Base of a robot's boot; everything in the foot bolts to it. Weight here helps the 9 kg robot stay upright. Positions in mm: out from the robot's centre plane / ahead of the axle.

- Castors: 29 mm cups at 76/110 and 112/−84; M3 screws 20 either side, sideways at the toe, at 45° at the heel (inner one further back).
- Leg: two brackets at 59/±24; M4 at ±8.5 sideways, 4 mm pin between.
- Drive pivot: M4 at 89.5/48 and 89.5/64; 4 mm pins at 82.5/48 and 96.5/48.
- Spring post: M3, 89.5/31.
- Tyre: 70 diameter, 106 to 118 out; hub to 124.5; axle 16 above the plate at its lowest.
- Battery strap: M3, 14/73, 72/73.
- Boot cover: 2.9 screws, 44/115, 122/94, 44/−60, 116/−56.
- Sensors: M3, 96/95.5, 106/95.5, 78/−71.5, 88/−71.5, 116/109, 68/−85; they look out past toe and heel.
- Charging pin: M8×1, 58/−50.
- Charging platform: two 16 mm magnets hold the plate from below at 30/102 and 56/−82; it rests on pads at 116/106 (16 mm), 126/−44 and 24/15 (12 mm). Keep these spots flat and free of screw heads. The sensor's M3 hole at 116/109 opens onto the 16 mm pad, so its screw must end inside the plate.
- Cover inside: 7 to 141 out, 131 ahead, 104 behind.
- 88 N on one castor. 1,000 yearly, left and right.

Weight is welcome here and the platform's magnets need something to hold, so the plate is 5 mm S235 steel, about 0.9 kg. It is laser-cut, then drilled, reamed and tapped, its one slot is milled, and it is zinc-plated. Every feature goes straight through, so the same plate turned over serves the other foot.

With the whole robot on the toe castor, the weakest section runs through the front bracket's screws, 86 mm away. Beside the tyre's window and the holes, about 91 mm of width remains there: 88 × 86 / (91 × 5² / 6) = 20 MPa.

The tyre and hub get a window of 22.5 × 64 mm, which also lets a key reach the hub from below. The outline is cut back at toe and heel, where the sensors look out.

The pivot's first pin has a round 4.03 mm hole. The second has a slot, 5 mm long and pointing at the first. It takes up scatter in the pins' pitch and still holds the drive's angle.

CAD program (FreeCAD, mm):

```python
"""Sole plate. Turned over for the right foot.
x runs out from the robot's centre plane, y back from the axle (so ahead is negative), z up from the plate's underside."""

import math
import FreeCAD as App
import Part
from FreeCAD import Vector

FRONT, BACK = -1, 1  # the way along y to toe and heel
LEFT, RIGHT = 1, -1  # either way along x
DOWEL_FREE = 4.03
DOWEL_SLOT = 5  # the second pin of a pair stands in a slot of this length, which points at the first and takes up the scatter of their pitch
SOLE_THICK = 5
MOTOR_X = 101
ANKLE_X = 59
ANKLE_Y = (17.5, 24, 36)
ANKLE_PITCH = 17
SOLE_STEP = {FRONT: -116, BACK: 92}  # y of the edges that are cut back for the sensors
SOLE = [(8, -129, 56), (94, -129, 3), (94, SOLE_STEP[FRONT], 3), (124, SOLE_STEP[FRONT], 5), (139, -92, 40), (137, 0, 200), (133, 102, 20), (90, 102, 3), (90, SOLE_STEP[BACK], 3), (33, SOLE_STEP[BACK], 36), (11, -10, 200)]
SWING_X = (78, MOTOR_X)
PIVOT = (-56, 28)
SPRING_AT = (sum(SWING_X) / 2, -31)
HUB_Z = (5, 17)
HUB_BOSS = (20, 23.5)
CASTORS, CASTOR_TURNS = [(76, -110), (112, 84)], (0, -45)  # at the toe's tip and in the heel's outer corner
CASTOR_CUP = 29
CASTOR_HOLES = [(-20, 0), (20, 0)]
PACK_AT = (43, -73)
STRAP_PITCH = 58
EDGE_AT = {FRONT: (101, -109), BACK: (83, 85)}
EDGE_SCREWS = [(-5, 13.5), (5, 13.5)]
RANGER_X = {FRONT: 116, BACK: 68}
RANGER_SCREW = 7
PIN_AT = (58, 50)
COVER_POSTS = [(44, -115), (122, -94), (44, 60), (116, 56)]


def swung(points, angle):
    """Points (u, v), turned about the origin."""
    c, s = math.cos(math.radians(angle)), math.sin(math.radians(angle))
    return [(u * c - v * s, u * s + v * c) for u, v in points]


def rounded(corners):
    """A closed outline of lines and arcs from corners (u, v, radius)."""
    spots = [Vector(u, v, 0) for u, v, r in corners]
    bends = []
    for k, (u, v, r) in enumerate(corners):
        p = spots[k]
        a = (p - spots[k - 1]).normalize()
        b = (spots[(k + 1) % len(spots)] - p).normalize()
        angle = a.getAngle(b)
        run = r * math.tan(angle / 2)
        middle = p + (b - a).normalize() * (r * (1 / math.cos(angle / 2) - 1))
        bends.append((p - a * run, middle, p + b * run))
    edges = []
    for bend, following in zip(bends, bends[1:] + bends[:1]):
        edges.append(Part.Arc(*bend).toShape())
        edges.append(Part.LineSegment(bend[-1], following[0]).toShape())
    return Part.Wire(edges)


SOLE_BOLTS = [(side * ANKLE_PITCH / 2, ANKLE_Y[1]) for side in (LEFT, RIGHT)]  # in an ankle bracket
SOLE_DOWELS = [(0, ANKLE_Y[1])]
PIVOT_BOLTS, PIVOT_DOWELS = [(0, -8), (0, 8)], [(-7, 8), (7, 8)]  # in the pivot block
SOLE_SLOT = Vector(SPRING_AT[0] + PIVOT_DOWELS[1][0], PIVOT[0] + PIVOT_DOWELS[1][1], 0)
STRAP_HOLES = [(PACK_AT[0] + side * STRAP_PITCH / 2, PACK_AT[1]) for side in (LEFT, RIGHT)]


def slot_hole(at, thick, size=(DOWEL_SLOT, DOWEL_FREE)):
    """Along x, through the wall that stands on the point."""
    r = size[1] / 2
    u = size[0] / 2 - r
    a, b, c, d = (at + Vector(x, y, 0) for x, y in ((-u, -r), (u, -r), (u, r), (-u, r)))
    outline = Part.Wire([
        Part.LineSegment(a, b).toShape(),
        Part.Arc(b, at + Vector(u + r, 0, 0), c).toShape(),
        Part.LineSegment(c, d).toShape(),
        Part.Arc(d, at + Vector(-u - r, 0, 0), a).toShape(),
    ])
    return Part.Face(outline).extrude(Vector(0, 0, thick))


def sole_blank():
    """A key reaches the wheel's set screw through the tyre's window."""
    ankle_bolts, ankle_dowels = ([(ANKLE_X + u, way * v) for way in (FRONT, BACK) for u, v in spots] for spots in (SOLE_BOLTS, SOLE_DOWELS))
    pivot_bolts, pivot_dowels = ([(SPRING_AT[0] + u, PIVOT[0] + v) for u, v in spots] for spots in (PIVOT_BOLTS, PIVOT_DOWELS))
    edge_screws = [(x + u, y - way * v) for way, (x, y) in EDGE_AT.items() for u, v in EDGE_SCREWS]
    taps = [(x + u, y + v) for (x, y), turn in zip(CASTORS, CASTOR_TURNS) for u, v in swung(CASTOR_HOLES, turn)]
    taps += [*STRAP_HOLES, *((x, SOLE_STEP[way] - way * RANGER_SCREW) for way, x in RANGER_X.items())]

    plate = Part.Face(rounded(SOLE)).extrude(Vector(0, 0, SOLE_THICK))
    x, u, v = MOTOR_X + (HUB_Z[0] + HUB_BOSS[1]) / 2, (HUB_BOSS[1] - HUB_Z[0] + 4) / 2, 64 / 2
    window = rounded([(x - u, -v, 3), (x + u, -v, 3), (x + u, v, 3), (x - u, v, 3)])
    cuts = [Part.Face(window).extrude(Vector(0, 0, SOLE_THICK))]
    for spots, d in ((CASTORS, CASTOR_CUP + 0.4), (taps, 3), (ankle_bolts + pivot_bolts, 4.5), (ankle_dowels + pivot_dowels[:1], DOWEL_FREE), ([*COVER_POSTS, *edge_screws, SPRING_AT], 3.4), ([PIN_AT], 8)):
        cuts += [Part.makeCylinder(d / 2, SOLE_THICK, Vector(x, y, 0)) for x, y in spots]
    return plate.cut(cuts)


slot = slot_hole(SOLE_SLOT, SOLE_THICK)
result = sole_blank().cut(slot)
Part.show(result)
```
